Standing in the plastic water tank of a portable chiller, this part must take 840 W out of distilled water at 25 °C while R-134a boils inside it at 5 °C, at a rated pressure of 25 bar. From the middle of the tank's inside floor, the wall is at 109 mm radius, the lowest water mark 180.8 mm up, and a return pipe and a probe need the space within 64 mm radius; the connections pass the lid, 271 to 274 mm up, through grommets of 8.9 mm bore, 80 mm to each side and 55 mm forward, and end 336 mm up, where 7.94 mm spigots enter them by 6 mm. All of the cooling surface must stay under the lowest mark, spacers cut to suit will steady it, and 3,000 are made a year.

The surface has to fit in a ring between 64 and 109 mm radius, so I wind a helix of copper tube at 80 mm radius. Its 10.5 turns are 5.3 m long and, at 9.525 mm outside, give 0.16 m². That asks for 840 / (0.16 × 20) = 260 W/m²K, which I expect moving water to give; it is to be tested.

A pitch of 15 mm leaves 5.5 mm of water between turns. The top turn ends 1.2 mm under the lowest mark. The half turn brings the lower end out on the opposite side, below its own hole in the lid.

Coil and risers are one length of soft tube wound on a mandrel, so no joint lies under water. The risers turn at 40 mm radius. The tube seals in the 8.9 mm grommets, and its 8.125 mm bore takes the spigots with 0.09 mm a side for brazing. At 25 bar the 0.7 mm wall sees 2.5 × 8.125 / 1.4 = 14.5 MPa.

The model, in build123d:

```python
"""Evaporator, placed as in the chiller: the middle of the tank's inside floor is at x = 0, y = 375, z = 29.2, and the lowest water mark at z = 210. Forward is +y, up is +z."""

from build123d import *

TANK_Y = 375
LARGE = 9.525
TUBE_WALL = 0.7
COIL_R, COIL_PITCH, COIL_TURNS, COIL_TOP, COIL_BEND, COIL_LEAD, RISER_TOP = 80, 15, 10.5, 204, 40, 15, 365  # the coil's turns are all under the lowest water mark; the risers go on up through the lid
CUT = Mode.SUBTRACT
RISERS = [(s * COIL_R, TANK_Y + COIL_LEAD + COIL_BEND) for s in (1, -1)]


def rod(d, z0, z1, at=((0, 0),), mode=Mode.ADD):
    with Locations(*[(x, y, (z0 + z1) / 2) for x, y in at]):
        Cylinder(d / 2, abs(z1 - z0), mode=mode)


def run(*points, r):
    with BuildLine() as line:
        FilletPolyline(*points, radius=r)
    return line.wire().order_edges()


def piped(path, d, bore=0):
    with BuildPart() as pipe:
        with BuildSketch(Plane(path[0] @ 0, z_dir=path[0] % 0)):
            Circle(d / 2)
            if bore:
                Circle(bore / 2, mode=CUT)
        sweep(path=Wire(path))
    return pipe.part


def coil(start, centre, axis, pitch, turns):
    """A helix from start round the axis through centre, advancing along it."""
    plane = Plane(centre, Vector(start) - centre, axis)
    return plane * Edge.make_helix(pitch, pitch * turns, (Vector(start) - centre).length)


def evaporator_path(trim=0):
    (inlet, outlet), start, low = RISERS, (COIL_R, TANK_Y, COIL_TOP), COIL_TOP - COIL_PITCH * COIL_TURNS
    return [*run((*inlet, RISER_TOP), (*inlet, COIL_TOP), start, r=COIL_BEND),
            coil(start, Vector(0, TANK_Y, COIL_TOP), (0, 0, -1), COIL_PITCH, COIL_TURNS),
            *run((-COIL_R, TANK_Y, low), (*outlet, low), (*outlet, RISER_TOP + trim), r=COIL_BEND)]


with BuildPart() as tube:
    add(piped(evaporator_path(trim=2), LARGE, LARGE - 2 * TUBE_WALL))
    rod(2 * LARGE, RISER_TOP, RISER_TOP + 5, RISERS[1:], CUT)

result = tube.part
```
